Eight of these drive a two-phase step motor, so we wind 48,000 a year, by needle, straight onto the poles.

Each must give at least 100 ampere-turns at 6 A peak, with no more than 0.09 ohm cold. Keep the turns few, as the motor runs to 50 rev/s.

Take the pole's centre line as +y, from the motor's axis, and the stack's rear face as z = 0. The stack is 65 mm long and the pole 5.5 mm wide, with a 0.25 mm liner on each flank. Plastic saddles at both ends are 1.2 mm high. The wire lies between an inner lip, whose outer face is at y = 21.05 and which is 6.2 mm high, and a fence at about y = 25.85. The neighbouring poles stand at 45°, with equal coils, and the needle needs a path between.

The ends go to 1 mm pins at x = ±8.5, y = 24.9, which are free from z = 3.4 to 7.4, where a circuit board follows.

Eighteen turns at 6 A give 108 ampere-turns, a little over the need, and keep inductance low. The wire is enamelled copper of 0.9 mm, 0.96 mm over the enamel. A mean turn is about 160 mm, so the coil takes 2.9 m and has 0.0172 × 2.9 / 0.636 = 0.078 ohm.

Between lip and fence there is room for five rows at 0.96 mm. Each turn steps on by one row at the front end, and each layer climbs to the next at the rear, so the crossings don't pile up in one place. Five layers hold the eighteen turns, the last only part full, and about 2 mm stays free between neighbouring coils for the needle.

The start comes in at z = 6.55, above the finished winding, and drops beside the lip into the first row. The needle can't lay turns beneath it, so this end is tied to its pin last: while the coil is wound, it waits folded into the bore, against its own pole's face. The finish leaves lower, at 4.7 mm, on the other side. Bends begin at 1.1 mm radius and grow with each layer.

CAD program (build123d, mm):

```python
"""Coil."""

from math import cos, pi, radians, sin, tan
from build123d import *

SHEET = 0.5  # lamination
STATOR_SHEETS = 130  # on average: each stack is gauged to its length within half a sheet
STACK_L = STATOR_SHEETS * SHEET


def turned(at, angle):
    return at[0] * cos(radians(angle)) - at[1] * sin(radians(angle)), at[0] * sin(radians(angle)) + at[1] * cos(radians(angle))


POLES = 8
HALF_POLE = 180 / POLES
SADDLE_T = 1.2
TERMINAL_D = 1
TERMINAL_PITCH = 3.4
TERMINAL_R = 26.3
WIRE_D, WIRE_PITCH = 0.9, 0.96  # bare, and over the enamel
COIL_TURNS, COIL_ROWS = 18, 5
COIL_X, COIL_R = 3.52, 21.55  # the first turn, across and along its pole
COIL_BEND_R = 1.1
START_JOG, START_Z, FINISH_Z = (1.3, 2.1), 6.55, 4.7  # the ways of the two ends to their pins


def slope(depth, angle):
    return depth * tan(radians(angle))


START_PIN, FINISH_PIN = [turned((side * TERMINAL_PITCH / 2, TERMINAL_R), side * HALF_POLE) for side in (1, -1)]


def coil_corners():
    """The wire's way round a pole on +y, from pin to pin: each corner, its bend's radius, and half of the step by which that bend carries the wire aside.
    z = 0 is the stack's rear face. Each turn steps on by a row at the front end, and each layer climbs to the next at the rear end."""
    def spot(side, layer, row, z):
        return Vector(side * (COIL_X + layer * WIRE_PITCH), COIL_R + row * WIRE_PITCH, z)

    # Both ends lie against their pins; the two wraps round each are left out
    touch, none = (TERMINAL_D + WIRE_D) / 2, Vector()
    lead = [Vector(START_PIN[0], START_PIN[1] - touch, START_Z), Vector(-COIL_X, START_PIN[1] - touch, START_Z),
            spot(-1, 0, -1, START_Z), spot(-1, 0, -1, START_JOG[1]), spot(-1, 0, 0, START_JOG[0])]
    way = [(point, COIL_BEND_R, none) for point in lead]
    for turn in range(COIL_TURNS):
        layer, step = divmod(turn, COIL_ROWS - 1)
        row, onto = list(range(COIL_ROWS))[::-1 if layer % 2 else 1][step:step + 2]
        over, radius, aside = SADDLE_T + (layer + 0.5) * WIRE_PITCH, COIL_BEND_R + layer * WIRE_PITCH, Vector(0, (onto - row) * WIRE_PITCH / 4)
        way += [(spot(-1, layer, row, -STACK_L - over) + aside, radius, aside), (spot(1, layer, onto, -STACK_L - over) - aside, radius, aside),
                (spot(1, layer, onto, over), radius, none), (spot(-1, (turn + 1) // (COIL_ROWS - 1), onto, over), radius, none)]
    last, end = spot(1, layer, onto, FINISH_Z), Vector(FINISH_PIN[0] - touch, FINISH_PIN[1] + WIRE_D / 2, FINISH_Z)
    aside = Vector((end.X - last.X) / 2, 0)
    return way[:-2] + [(last + aside, COIL_BEND_R, aside), (end, 0, none)]


way = coil_corners()
with BuildPart() as coil:
    with BuildLine() as wire:
        here = way[0][0]
        for (corner, radius, aside), (after, _, next_aside) in zip(way[1:], way[2:]):
            heading, onward = (corner - aside - here).normalized(), (after - next_aside - corner - aside).normalized()
            lead = slope(radius, heading.get_angle(onward) / 2)
            start = corner - aside - heading * lead
            Line(here, start)
            here = corner + aside + onward * lead
            if aside.length:
                Spline([start + (heading * sin(k * pi / 12) + onward * (1 - cos(k * pi / 12))) * radius + aside * k / 3 for k in range(7)], tangents=(heading, onward))
            else:
                TangentArc(start, here, tangent=heading)
        Line(here, way[-1][0])
    with BuildSketch(Plane(way[0][0], z_dir=(1, 0, 0))):
        Circle(WIRE_D / 2)
    sweep(path=wire.line)

result = coil.part
```
